A loader's diesel tank, 40 a year, is a welded box 280 mm long between its end plates, 204 mm wide and 235 mm high outside, and this piece makes its floor and its outboard wall. The matching lid, 3 mm thick, forms the top over the full width and the inboard wall, which stands on the floor; measured from the front end and the box's centreline, a threaded drain boss, 45 mm outside and with a 33.25 mm thread, is welded under the floor at 155 mm back and 70 mm inboard. The tank holds some 12 litres, shakes with the machine, and must not weep.

Leaks start at welds, so the piece is one sheet with a single fold, and the lowest outer corner of the tank has no seam at all. With the lid shaped the same way, only two long seams, the two ends and the bosses remain to be welded.

It is 3 mm mild steel, laser cut and folded with a 3 mm inside radius. That is thick enough for an unbroken MAG fillet without burning through, and 10 kg of diesel hardly loads it.

The floor is 204 mm wide, the full width, so the lid's inboard wall can stand on it. The outboard wall ends 232 mm up, 3 mm below the top, where the lid lies on its edge. Both joints set the lid's height by themselves, but neither stops it sliding sideways or lengthwise, so it is clamped flush with the pan's edges before it is tacked. The drain hole is 35 mm: it clears the boss's thread and leaves a ring 5 mm wide for the boss to seat on.

The model, in CadQuery:

```python
"""Fuel tank pan."""

import cadquery as cq

TANK_Y = 310
TANK_W = 204
TANK_H = 235
TANK_T = 3
FUEL_X = (45, 325)
SUMPS = ((-120, 240), (200, 240))
PORT_HOLE = 35


def tank_pan(ends, sump):
    """Floor and outer wall, about the tank's front end, with the holes under the bosses."""
    y, z = TANK_W / 2, TANK_H - TANK_T
    pan = (
        cq.Workplane("YZ")
        .moveTo(-y, 0)
        .lineTo(y - 2 * TANK_T, 0)
        .tangentArcPoint((y, 2 * TANK_T), relative=False)
        .lineTo(y, z)
        .lineTo(y - TANK_T, z)
        .lineTo(y - TANK_T, 2 * TANK_T)
        .tangentArcPoint((y - 2 * TANK_T, TANK_T), relative=False)
        .lineTo(-y, TANK_T)
        .close()
        .extrude(ends[1] - ends[0])
    )
    hole = (
        cq.Workplane("XY")
        .moveTo(sump[0] - ends[0], sump[1] - TANK_Y)
        .circle(PORT_HOLE / 2)
        .extrude(TANK_T)
    )
    return pan.cut(hole)


result = tank_pan(FUEL_X, SUMPS[1])
```
